A drum of discs turns on a thin shaft between two small ball bearings. One collar near each end of the drum keeps the rotor off the bearing; the front one also ties the drum to the shaft. Distances run toward the bearing from a plane that is the drum's end face at the front, and lies 2 mm beyond it at the rear.

- Shaft: 1.98 mm, with a flat 0.25 mm deep and 3 mm long, centred at 1.4 mm.
- Drum hub: 6 mm across.
- Bearing: its face is at 4.68 mm. The inner ring is 3.1 mm across; the fixed shield begins at 3.3 mm. Touch the inner ring alone.
- End float of the whole rotor: 0.3 to 0.4 mm.
- Fragile strips stand 0.25 mm beyond that plane, out to 58 mm radius. A hand tool must get past them to set and release the collar.
- Torque is under 0.1 mN m; the air is damp.
- Ten a year.

Damp air and a fine thread point to stainless steel 303, which turns and taps well. The body is 6 mm across to match the hub, bored 2 mm to slip on the shaft.

A nose 3 mm across and 1 mm long faces the bearing. It is smaller than the inner ring, so it can't drag on the shield. The total length of 4.5 mm leaves 0.18 mm at each end, 0.36 mm of float in all.

The collar must come loose again, so it has a tapped M1.6 hole for a set screw rather than glue. The hole meets the shaft's axis at 1.4 mm, over the flat, where a burr can't jam the bore. It leans 10° toward the bearing: at 58 mm radius the driver's axis has moved out by 58 × tan 10° = 10 mm, so its handle clears the strips.

The model, in FreeCAD:

```python
"""Collar."""

import FreeCAD as App
import Part
from FreeCAD import Vector

EDGE_BREAK = 0.1
SLIP_BORE = 2
HUB_D = 6
COLLAR_L = 4.5  # the front one is glued to the stack and drives the shaft, the rear one sets the end float
COLLAR_NOSE_D, COLLAR_NOSE_L = 3, 1  # bears on the inner ring alone
SCREW_D = 1.6
SCREW_AT, SCREW_TILT = 1.4, 10  # leans away from the discs, so that the driver's handle clears the strips
SCREW_SEAT = App.Placement(Vector(0, 0, SCREW_AT), App.Rotation(Vector(0, 1, 0), SCREW_TILT - 90))

hub_l = COLLAR_L - COLLAR_NOSE_L
collar = Part.makeCylinder(HUB_D / 2, hub_l)
collar = collar.makeChamfer(EDGE_BREAK, [e for e in collar.Edges if e.CenterOfMass.z > hub_l - 0.001])
collar = collar.fuse(Part.makeCylinder(COLLAR_NOSE_D / 2, COLLAR_L)).removeSplitter()
collar = collar.cut(Part.makeCylinder(SLIP_BORE / 2, COLLAR_L + 2, Vector(0, 0, -1)))
collar = collar.makeChamfer(EDGE_BREAK, [e for e in collar.Edges if e.CenterOfMass.z > COLLAR_L - 0.001])

screw = Part.makeCylinder(SCREW_D / 2, HUB_D)
screw.Placement = SCREW_SEAT
collar = collar.cut(screw)

result = collar
Part.show(result)
```
